This cover streamlines a drone's arm and shelters two speed controllers that need cooling air; it carries no thrust, and 400 are needed a year. Lengths run inward from the pod's axis: the pod's covers end at 35.7 mm in an eight-sided section 44 mm wide and 37 mm high, an 8 mm thick tongue with edges 12.5 mm above and below the axis runs from 36 to 97 mm, with M3 threads in both edges at 48 and 92 mm, and a 25 mm tube goes on from there to a socket at 296 mm. The controllers lie on the tongue's sides from 48 to 92 mm, up to 12.2 mm from the middle, and two upright pins at 104 and 115 mm, 4 mm thick, end 13 mm from the axis and must not work out; the cover goes on after tube, controllers and pins, from the tube's free end.

With no thrust to carry, the cover can be a thin skin, and its changing section suits sintering in PA12 without tools. The wall is 1.2 mm.

The section is 44 x 37 mm at the pod, flush with the covers. It stays wide over the controllers, narrows to 28 x 28 mm just past the pins, and grows to 33 x 31 mm at the root. It ends at 294 mm, 2 mm short of the socket. An 8 mm long ring there, bored 25.4 mm, centres it on the tube.

Four 9 mm bosses reach in to the tongue's edges, so the screws pull on a solid column and not on the skin. The pins stand higher than the bosses' ends, so a 4.8 mm groove lets the bosses slide past them. Ribs then lie 0.1 mm over the pins' ends and keep them in. Three slots, 14 x 4 mm, open the underside below the controllers, where rain doesn't fall in.

The part in CadQuery (millimetres):

```python
"""Arm fairing. x is 0 on the pod's axis and runs outward, so lengths inward are negative here; z is up."""

import cadquery as cq

M3_CLEAR = 3.4
ARM = [(-294, 16.5, 15.5), (-120, 14, 14), (-98, 21, 18.5), (-36, 22, 18.5)]  # x, half width, half height
FACET, ARM_WALL, ARM_RING, ARM_PLAY = 0.45, 1.2, 8, 0.4
ARM_SCREWS, ARM_BOSS, VENTS = (-48, -92), 9, (-60, -70, -80)
SPAR_D = 25
SPAR_PIN = (4, 26)
PIN_RIB, PIN_WAY, PIN_PLAY = (-119, -100, 6), 4.8, 0.1  # a rib in the fairing lies over each end of the pins: from, to and width


def outline(points, radius):
    """A polygon with rounded corners."""
    face = cq.Face.makeFromWires(cq.Wire.makePolygon([cq.Vector(x, y, 0) for x, y in points], close=True))
    return face.fillet2D(radius, face.Vertices()).outerWire()


def both_sides(half):
    return [*half, *((x, -y) for x, y in reversed(half))]


def facets(x, half_w, half_h, inset=0.0):
    """The arm's eight-sided section."""
    w, h = half_w - inset, half_h - inset
    quarter = [(w, FACET * h), (FACET * w, h)]
    section = outline(both_sides([*quarter, *((-y, z) for y, z in reversed(quarter))]), 4 - inset)
    return section.moved(cq.Location(cq.Plane.named("YZ", (x, 0, 0))))


def arm_body(inset=0.0):
    """The fairing's outer form from its root to the pod's covers, drawn in by inset."""
    return cq.Workplane(obj=cq.Solid.makeLoft([facets(*row, inset) for row in ARM], True))


root, top, (rib_from, rib_to, rib_w), pin_end = ARM[0][0], ARM[-1][2], PIN_RIB, SPAR_PIN[1] / 2 + PIN_PLAY
screws = [(x, 0) for x in ARM_SCREWS]
mid_wall = arm_body(ARM_WALL / 2)

ring = (
    cq.Workplane("YZ", origin=(root, 0, 0))
    .rect(60, 60)
    .circle((SPAR_D + ARM_PLAY) / 2)
    .extrude(ARM_RING)
    .intersect(mid_wall)
)

boss_from = SPAR_D / 2 + 0.05
bosses = (
    cq.Workplane("XY", origin=(0, 0, boss_from))
    .pushPoints(screws)
    .circle(ARM_BOSS / 2)
    .extrude(top - ARM_WALL / 2 - boss_from)
)
rib = (
    cq.Workplane("XY")
    .box(rib_to - rib_from, rib_w, top - pin_end, centered=(False, True, False))
    .translate((rib_from, 0, pin_end))
    .intersect(mid_wall)
)

pin_way = (
    cq.Workplane("XY")
    .box(ARM[-1][0] - rib_from, PIN_WAY, 2 * pin_end, centered=(False, True, True))
    .translate((rib_from, 0, 0))
)
screw_holes = cq.Workplane("XY").pushPoints(screws).circle(M3_CLEAR / 2).extrude(30, both=True)
vents = cq.Workplane("XY").pushPoints([(x, 0) for x in VENTS]).slot2D(14, 4, 90).extrude(-top)

result = (
    arm_body()
    .cut(arm_body(ARM_WALL))
    .union(ring)
    .union(bosses)
    .union(bosses.mirror("XY"))
    .union(rib)
    .union(rib.mirror("XY"))
    .cut(pin_way)  # the bosses pass over the pins
    .cut(screw_holes)
    .cut(vents)
)
```
